Two water tubes of a pool cleaner must become one outlet, with a hose swivel that the owner can unlock by hand. Datum: the tube sockets' mouths, midway between the tubes, z upwards.

- ASA tubes, 32 mm outside, 44 between axes, fixed for good; they end at z = 18.
- Two barbed forks, 19 × 3 mm, beside the tubes at 48.5 from the middle: tips at z = 22, barb shoulders at z = 16.5, 0.8 proud a side. A slot splits each fork, 3.8 mm wide and opening to 5.2 at the tip.
- Swivel, resting on the part's top face: a pilot 46.4 across and 4.5 deep, then a neck 41.6 across down to 11.8. Two opposite lugs reach 44.5 across, upper faces 8.1 below the top face. They enter straight and lock by a quarter turn under ledges up to 16.3 wide. Two bumps on the neck, 42.6 across, snap past the ledges' inner faces and keep it from turning back.
- Haul of 100 N along the axis; suction 0.3 bar.
- A 16 mm ball must pass from either tube.
- Sun, chlorine; 50,000 a year.

Water has to turn inwards from two tubes 44 mm apart without a narrow place where litter can lodge. Each socket leads through a sloping neck into a round-bottomed barrel, 51.4 mm across outside, with walls of 2.8 mm that thin to 2.4 at the top. The ports start at 30.6 mm behind the tube's shoulder.

It is one ASA moulding, cemented to the tubes in sockets 18 mm deep. The mould parts left and right, with one core for the barrel from above and two for the ports from below, each with two blades beside it that form a fork's slots.

Two ledges in the barrel hold the swivel. They are 16 mm wide and 3 thick, 8 mm below the top face at their undersides, with an inner radius of 21. The lugs overlap them by 1.25 mm, so 100 N gives 100 ÷ (2 × 16 × 1.25) = 2.5 MPa. The ledges stand over the ports, so fingers on the port cores form their undersides and no slide is needed inside.

Slotted cross ribs beside the sockets take the forks, with a spine between the prongs. Two hoops of 58 mm run round the barrel.

CAD program (CadQuery, mm):

```python
"""Head."""

import math
import cadquery as cq

DRAFT, FIT_DRAFT = 0.7, 0.55  # on faces that steel draws along, and on those that fit
WALL = 2.8  # of the barrel
CEMENT_GAP = 0.05
TUBE_D = 32
TUBE_OFF = 22  # each tube from the middle
SOCKET_DEPTH = 18
PORT_D = 30.6  # bore behind a socket
RIB_T = 2.6
BAR_W, BAR_T, BAR_PLAY = 19, 3, 0.15
BAR_OFF = 48.5
RIB_STEPS = (3, 15, 24)  # cross ribs from a tube socket's mouth
RIB_FRONT_W, RIB_ROOT_W, RIB_OFF = 28, 33, 52.8
SLOT_FUNNEL = 1
BARREL_D, BOWL_AT, HEAD_H, HEAD_SOCKET_D = 51.4, 50, 95, 36.6
SHOULDER_FROM, SHOULDER_TO = 27, 60
SHOULDER = [(SHOULDER_FROM, TUBE_OFF, HEAD_SOCKET_D), (35, 20.5, 37), (43, 16.5, 38), (51, 10.5, 40), (SHOULDER_TO, 3, 43)]  # height, offset, diameter
HOOP_D, HOOP_T, HOOPS_AT = 58, 2.2, (62.5, 73.5)
LEDGE_R = 21
LEDGE_W = 16
LEDGE_T = 3
LEDGE_DEEP = 8
ON_BASE = (True, True, False)


def tan(angle):
    return math.tan(math.radians(angle))


SLOPE, FIT_SLOPE = tan(DRAFT), tan(FIT_DRAFT)


def turned(*outline):
    """A round body from its outline in radius and height."""
    return cq.Workplane("XZ").polyline(outline).close().revolve(360, (0, 0, 0), (0, 1, 0))


def leaf(blank, thickness):
    """A plate cut from a blank about z = 0 that thins toward both sides, away from a parting at x = 0."""
    box = blank.val().BoundingBox()
    reach = box.xmax + 1
    edge = thickness / 2 - SLOPE * reach
    return (
        cq.Workplane("XZ")
        .polyline([(-reach, -edge), (0, -thickness / 2), (reach, -edge), (reach, edge), (0, thickness / 2), (-reach, edge)])
        .close()
        .extrude(box.ylen + abs(box.center.y), both=True)
        .intersect(blank)
    )


def both_sides(half):
    """The corners of a symmetric outline from those of its right half."""
    return [*half, *[(-x, y) for x, y in reversed(half) if x]]


def bead(root_r, tip_r, z, thickness):
    """A round-nosed ring on a barrel."""
    nose = thickness / 2
    return (
        cq.Workplane("XZ")
        .moveTo(tip_r - nose, z - nose)
        .lineTo(root_r - 1, z - nose - 0.4)
        .lineTo(root_r - 1, z + nose + 0.4)
        .lineTo(tip_r - nose, z + nose)
        .threePointArc((tip_r, z), (tip_r - nose, z - nose))
        .close()
        .revolve(360, (0, 0, 0), (0, 1, 0))
    )


def tube_bore(length):
    """A tapered cement socket with its mouth on z = 0, and the port behind its shoulder."""
    seat = TUBE_D / 2 + CEMENT_GAP
    wide = seat + SOCKET_DEPTH * FIT_SLOPE
    port_end = PORT_D / 2 - (length - SOCKET_DEPTH) * tan(1)
    return turned((0, 0), (wide + 0.4, 0), (wide, 0.5), (seat, SOCKET_DEPTH), (PORT_D / 2, SOCKET_DEPTH), (port_end, length), (0, length))


def bar_socket():
    """Three cross ribs on the -y tube's socket, whose mouth is on z = 0."""
    blank = (
        cq.Workplane("XY")
        .polyline(both_sides([(0, -RIB_OFF), (RIB_FRONT_W / 2, -RIB_OFF + 0.6), (RIB_ROOT_W / 2, -TUBE_OFF - 4)]))
        .close()
        .extrude(RIB_T, both=True)
        .edges("|Z")
        .edges(">>Y[1]")
        .fillet(2.5)
    )
    rib = leaf(blank, RIB_T)
    ribs = rib.translate((0, 0, RIB_STEPS[0]))
    for z in RIB_STEPS[1:]:
        ribs = ribs.union(rib.translate((0, 0, z)))
    return ribs


def fork_slots():
    """The ways of a fork's two prongs through the first two cross ribs, with a funnel in the first."""
    half, funnel = BAR_T / 2 + BAR_PLAY, RIB_STEPS[0] + RIB_T / 4
    outline = both_sides([(half + SLOT_FUNNEL, 0), (half + SLOT_FUNNEL, RIB_STEPS[0] - RIB_T / 2), (half, funnel), (half, RIB_STEPS[1] + RIB_T)])
    right, left = [
        cq.Workplane("YZ", origin=(side * RIB_T / 2, -BAR_OFF, 0))
        .polyline(outline)
        .close()
        .extrude(side * (BAR_W / 2 + BAR_PLAY - RIB_T / 2))
        for side in (1, -1)
    ]
    return right.union(left)


def spine(end):
    """The rib that a fork straddles, run out to the given corners."""
    return (
        cq.Workplane("YZ")
        .polyline([(-TUBE_OFF, RIB_STEPS[0]), (-RIB_OFF + 0.2, RIB_STEPS[0]), (-RIB_OFF + 0.2, RIB_STEPS[2] + 2), *end])
        .close()
        .extrude(RIB_T / 2, both=True)
    )


HEAD_MOUTHS = (0, 180)  # turns about z
HEAD_BORE_R = BARREL_D / 2 - WALL + (HEAD_H - BOWL_AT) * FIT_SLOPE


def at_mouths(body):
    """The body at each of the head's two mouths."""
    return [body.rotate((0, 0, 0), (0, 0, 1), turn) for turn in HEAD_MOUTHS]


def bowl(radius, top_radius):
    mid = radius * math.sqrt(0.5)
    return (
        cq.Workplane("XZ")
        .moveTo(radius, BOWL_AT)
        .lineTo(top_radius, HEAD_H)
        .lineTo(0, HEAD_H)
        .lineTo(0, BOWL_AT - radius)
        .threePointArc((mid, BOWL_AT - mid), (radius, BOWL_AT))
        .close()
        .revolve(360, (0, 0, 0), (0, 1, 0))
    )


def shoulder(wall):
    """The neck that leads one tube over into the barrel."""
    rings = [
        cq.Workplane(cq.Plane((0, -off, z), (0, 1, 0), (0, 0, 1))).circle(d / 2 - wall).val()
        for z, off, d in SHOULDER
    ]
    return cq.Workplane(obj=cq.Solid.makeLoft(rings))


def head_port():
    return (
        shoulder(WALL - 0.1)
        .union(cq.Workplane("XY").box(2 * BARREL_D, 2 * BARREL_D, SHOULDER_FROM, centered=ON_BASE))
        .intersect(tube_bore(SHOULDER_TO - 2).translate((0, -TUBE_OFF, 0)))
    )


def head_room():
    return bowl(BARREL_D / 2 - WALL, HEAD_BORE_R)


def across_ledges(start, end):
    return cq.Workplane("XY", origin=(0, 0, start)).rect(LEDGE_W, BARREL_D).extrude(end - start)


def under_ledges():
    """The barrel's bore narrows upward under the two bayonet ledges"""
    r, top = BARREL_D / 2 - WALL, HEAD_H - LEDGE_DEEP
    return turned((0, BOWL_AT), (r, BOWL_AT), (r - (top - BOWL_AT) * FIT_SLOPE, top), (0, top))


def bayonet_ledges():
    """Two ledges in the barrel, under which the swivel's lugs turn"""
    r, under = BARREL_D / 2 - 1, HEAD_H - LEDGE_DEEP
    return (
        turned((0, BOWL_AT), (r, BOWL_AT), (r, under + LEDGE_T), (LEDGE_R + 0.4, under + LEDGE_T), (LEDGE_R, under + LEDGE_T - 0.4), (LEDGE_R, under), (0, under))
        .cut(under_ledges())
        .intersect(across_ledges(BOWL_AT, HEAD_H))
    )


def make_head():
    head = bowl(BARREL_D / 2, BARREL_D / 2)
    socket = (
        cq.Workplane(obj=cq.Solid.makeCone(HEAD_SOCKET_D / 2 + SHOULDER_FROM * FIT_SLOPE, HEAD_SOCKET_D / 2, SHOULDER_FROM))
        .rotate((0, 0, 0), (0, 0, 1), 90)
        .translate((0, -TUBE_OFF, 0))
    )
    for body in (socket, shoulder(0)):
        for placed in at_mouths(body):
            head = head.union(placed)
    for z in HOOPS_AT:
        head = head.union(bead(BARREL_D / 2, HOOP_D / 2, z, HOOP_T))
    head = head.union(cq.Workplane("XY").box(RIB_T, TUBE_OFF / 2, BOWL_AT - BARREL_D / 2 + WALL / 2, centered=ON_BASE))
    for body in (bar_socket(), spine([(-36, SHOULDER_FROM + 6), (-TUBE_OFF, SHOULDER_FROM + 6)])):
        for placed in at_mouths(body):
            head = head.union(placed)
    head = head.cut(head_room()).union(bayonet_ledges())
    for body in (head_port(), fork_slots()):
        for placed in at_mouths(body):
            head = head.cut(placed)
    return head


result = make_head()
```
